The neck of an alto saxophone plugs into the top of its body. This part is the socket.

Datum: 0.4 mm above the body's upper end, on its axis; heights go up.

- Body: brass tube, 23.5 mm outside at the end, widening by 0.056 mm per mm downward.
- Neck plug: 24.46 mm diameter, 20 mm long, its lower end at the datum, 0.4 mm clear of the body.
- The joint must be airtight.
- The player sets the neck's angle and locks it by hand, with a stock M4 × 10 wing screw. It must hold against 10 N sideways at the neck's tip, 115 mm from the axis.
- A small post with an 8 mm foot is soldered to the socket's outside at height 12 mm, 140 degrees round from the screw side. A 4 mm cork rests on the outside at height 5 mm, 166 degrees round the other way.
- Breath moisture. 3,000 a year.

A split clamp holds the neck at any angle. The lugs make the shape awkward to turn from bar, so it is cast in brass CC754S with its lugs, then bored, drilled and slit last.

The bore is 24.5 mm, which leaves 0.04 mm of play. Closing that takes only π × 0.04 = 0.13 mm of the 1 mm slit. The slit runs from the top down to height 7 mm; below it an unbroken ring surrounds the plug. Whether that is airtight has to be tested.

Holding 10 N × 115 mm by friction takes a band pull of 1,150/(2π × 0.15 × 12.25) = 100 N, easy for fingers on an M4 screw. Each lug is 4 mm thick. One has a 4.3 mm clearance hole, the other takes the thread.

Below the datum a tapered skirt, 6 mm long, laps the body by 5.6 mm for solder. The outside is a plain 27 mm cylinder away from the lugs, so post and cork have a clean seat.

CAD program (CadQuery, mm):

```python
"""Receiver. A slit socket; the neck screw draws its lugs together."""

import cadquery as cq

GAP = 0.1
BODY_L, BODY_D, TOP_D = 456, 49, 23.5
TAPER = (BODY_D - TOP_D) / 2 / BODY_L
TENON_D, TENON_L = 24.5, 20  # standard alto tenon
RECEIVER_D, RECEIVER_LAP, SLIT_W, SLIT_L = 27, 6, 1, 13
LUG_X, LUG_Z, LUG_T, LUG_W = 18, 11, 7, 4


def radius(z):
    return BODY_D / 2 - TAPER * z


PROFILE = [
    (radius(BODY_L - RECEIVER_LAP) + GAP / 2, -RECEIVER_LAP),
    (RECEIVER_D / 2, -RECEIVER_LAP),
    (RECEIVER_D / 2, TENON_L),
    (TENON_D / 2, TENON_L),
    (TENON_D / 2, 0),
    ((TOP_D + GAP) / 2, 0),
]

lugs = (
    cq.Workplane("XY", origin=(LUG_X - 2, 0, LUG_Z))
    .box(12, 2 * LUG_W + SLIT_W, LUG_T)
    .edges("|Z and >X")
    .fillet(1.5)
    .cut(cq.Workplane("XY").circle(RECEIVER_D / 2 - 0.5).extrude(TENON_L))
)

receiver = (
    cq.Workplane("XZ")
    .polyline(PROFILE)
    .close()
    .revolve(360, (0, 0, 0), (0, 1, 0))
    .union(lugs)
)

slit = cq.Workplane("XY", origin=(LUG_X, 0, TENON_L - SLIT_L / 2)).box(LUG_X, SLIT_W, SLIT_L)
receiver = receiver.cut(slit)

for d, depth in ((4, -2 * LUG_W), (4.3, 2 * LUG_W)):
    screw_hole = cq.Workplane("XZ", origin=(LUG_X, 0, LUG_Z)).circle(d / 2).extrude(depth)
    receiver = receiver.cut(screw_hole)

result = receiver
```
